Design the link between a floating screw's hull and the shaft that turns or carries it. One sits at each end of every hull, and a rover uses eight, so 96 are needed a year.

- Hull side: a 230 mm face with a 182 mm locating bore, 4 mm deep, and six M8 threads, 14 mm deep, on a 196 mm circle. Behind the bore a 178 mm recess goes on to 12 mm below the face, and leaves room for screw heads.
- Shaft side: a 90 mm flange with a 39.96 mm spigot, 6 mm long, and six M10 threads on a 68 mm circle, turned 30 degrees from the M8 ones. The M10 screws go in from the hull side.
- Peak torque: 400 N m.
- A bump puts 4.5 kN across the shaft, up to 65 mm outside this part.
- The hull must run true to the shaft, and come off without disturbing its seal.
- Submerged in gritty water.

Everything here is concentric, so it is a turned slice of 6061-T6 bar, drilled and left bare.

Two fits keep the hull true to the shaft. A 40 mm bore takes the shaft's spigot, and a raised ring, 2 mm high, enters the hull's 182 mm bore with 0.06 mm of play on the diameter. A ring does the locating as well as a solid step would, with less metal.

The plate is 8 mm thick, so the 6 mm spigot sits wholly inside it. At peak torque each M10 screw carries 400 / 0.034 / 6 = 2.0 kN and each M8 screw 0.7 kN. The bump adds a bending moment of 4.5 x 65 = 293 N m, which the plate passes from the small bolt circle to the large one.

At 240 mm the outside covers the hull's face with 5 mm to spare all round.

The part in CadQuery (millimetres):

```python
"""End disc."""

import math
import cadquery as cq


def sin(degrees):
    return math.sin(math.radians(degrees))


def cos(degrees):
    return math.cos(math.radians(degrees))


def polar(radius, degrees):
    return radius * cos(degrees), radius * sin(degrees)


def circle_of(diameter, count, first=0):
    return [polar(diameter / 2, first + 360 * k / count) for k in range(count)]


CLEAR = {3: 3.4, 4: 4.5, 5: 5.5, 6: 6.6, 8: 9, 10: 11, 12: 13.5, 16: 17.5}  # clearance holes, ISO 273 medium
RECESS_R = 91
DISC_R = 120
DISC = 8
DISC_SPIGOT = 2
PILOT_R = 20
DISC_BOLTS, FLANGE_BOLTS = circle_of(196, 6), circle_of(68, 6, 30)

spigot = (
    cq.Workplane("XY")
    .circle(RECESS_R - 0.03)
    .circle(RECESS_R - 5)
    .extrude(-DISC_SPIGOT)
    .faces("<Z")
    .edges(cq.selectors.RadiusNthSelector(-1))
    .chamfer(0.5)
)

piece = (
    cq.Workplane("XY")
    .circle(DISC_R)
    .circle(PILOT_R)
    .extrude(DISC)
    .faces("<Z")
    .edges()
    .chamfer(0.5)
    .faces(">Z")
    .edges(cq.selectors.RadiusNthSelector(0))
    .chamfer(0.5)
    .faces(">Z")
    .edges(cq.selectors.RadiusNthSelector(-1))
    .chamfer(1)
    .union(spigot)
)

holes = [(DISC_BOLTS, CLEAR[8]), (FLANGE_BOLTS, CLEAR[10])]
for points, diameter in holes:
    piece = piece.faces(">Z").workplane(origin=(0, 0, DISC)).pushPoints(points).hole(diameter)

result = piece
```
